- Holds the outer ring of the bearing that carries one side of a robot's tilting wrist. A reducer in the opposite cheek locates the axis endwise.
- Datum: a ring-shaped seat in the cheek, facing outward. Inside it is a 91 bore, in line with the reducer; round it a counterbore of 106.
- Six M4 threads on a 98 circle, right through the cheek, which is 9 thick there.
- Bearing 50 × 65 × 7, from 2 to 9 outside the datum. Its outer ring must slide 0.5 outward as parts warm.
- Screw heads on the tilting part sweep a ring out to 85.5 across, up to 2 below the datum.
- The bearing's journal, 50 across, runs on through the cap to 22.5 outside the datum.
- A belt pulley turns from 22.5 outward.
- Radial load up to 1 kN. 400 a year.

The bearing must line up with a reducer in the other cheek. The cap therefore centres on the 91 mm bore, which is in line with it, by a spigot with 0.02 mm of clearance. The 106 counterbore only clears it, by 0.3 all round.

The bearing's ring slides in a seat 65.02 across. The shoulder lies 9.5 mm out, which is the bearing's outer face plus the 0.5 mm it may move.

The spigot is a thin ring, 4 mm long and 86.8 inside, because the tilting part's screw heads turn within it at 85.5. They pass 2 mm under the cap's face.

It is 6061 aluminium, turned from thick tube and drilled for six screws. The body is 18 mm thick and ends 4.5 mm short of the pulley. Past the shoulder the bore is 61.

The model, in FreeCAD:

```python
"""Bearing cap."""

import math
import FreeCAD as App
import Part
from FreeCAD import Vector

FIT = 0.04  # the spigot is half of this under its bore, and the bearing's seat half of this over the bearing
FLOAT = 0.5  # where a reducer locates the axis, the second bearing's outer ring slides, and has this much room behind it
CLEAR = {2: 2.4, 3: 3.4, 4: 4.5, 5: 5.5, 6: 6.6, 8: 9, 10: 11, 12: 13.5, 14: 15.5}


def polar(r, angle):
    return r * math.cos(math.radians(angle)), r * math.sin(math.radians(angle))


def circle(across, count, start=0):
    return tuple(polar(across / 2, start + 360 * k / count) for k in range(count))


# A strain-wave reducer with a crossed-roller bearing.
WAVE25_FLANGE = 106
WAVE25_THICK = 18
WAVE25_OUTPUT = 90
WAVE25_LONG = 31
WAVE25_BOLTS = circle(98, 12, 15)

HUB_BORE = WAVE25_OUTPUT + 1
CHEEK_SEAT = 56
TILT_SEAT = CHEEK_SEAT + WAVE25_THICK - WAVE25_LONG  # from the wrist's middle, like CHEEK_SEAT: the reducer's output and the bearing's journal are screwed to the tilting part here


def chamfered(outside, inside, c=0.5):
    """Breaks the four end corners of a turned profile."""
    def ends(side, way):
        (r0, z0), (r1, z1) = side[0], side[-1]
        step = math.copysign(c, z1 - z0)
        return [(r0 + way * c, z0), (r0, z0 + step), *side[1:-1], (r1, z1 - step), (r1 + way * c, z1)]
    return ends(outside, -1) + ends(inside, 1)


def blank(profile):
    """Revolves a profile of corners (radius, height) about the z axis."""
    points = [Vector(r, 0, z) for r, z in profile]
    section = Part.Face(Part.makePolygon(points + points[:1]))
    return section.revolve(Vector(0, 0, 0), Vector(0, 0, 1), 360)


TRUNNION_BEARING = 15
CHEEK_BEARING = 50, 65, 7
CAP_SEAT, CAP_SEAT_R = TILT_SEAT + TRUNNION_BEARING + CHEEK_BEARING[2] + FLOAT - CHEEK_SEAT, CHEEK_BEARING[1] / 2 + FIT / 4
BEARING_CAP = chamfered([(HUB_BORE / 2 - FIT / 4, -4), (HUB_BORE / 2 - FIT / 4, 0), (WAVE25_FLANGE / 2 - 0.3, 0), (WAVE25_FLANGE / 2 - 0.3, WAVE25_THICK)],
                        [(30.5, WAVE25_THICK), (30.5, CAP_SEAT), (CAP_SEAT_R, CAP_SEAT), (CAP_SEAT_R, 0.5), (33, 0), (43.4, 0), (43.4, -4)], 0.3)
CAP_HOLES = [Part.makeCylinder(CLEAR[4] / 2, WAVE25_THICK, Vector(x, y, 0)) for x, y in WAVE25_BOLTS[::2]]  # cap screws

result = blank(BEARING_CAP).cut(CAP_HOLES)
Part.show(result)
```
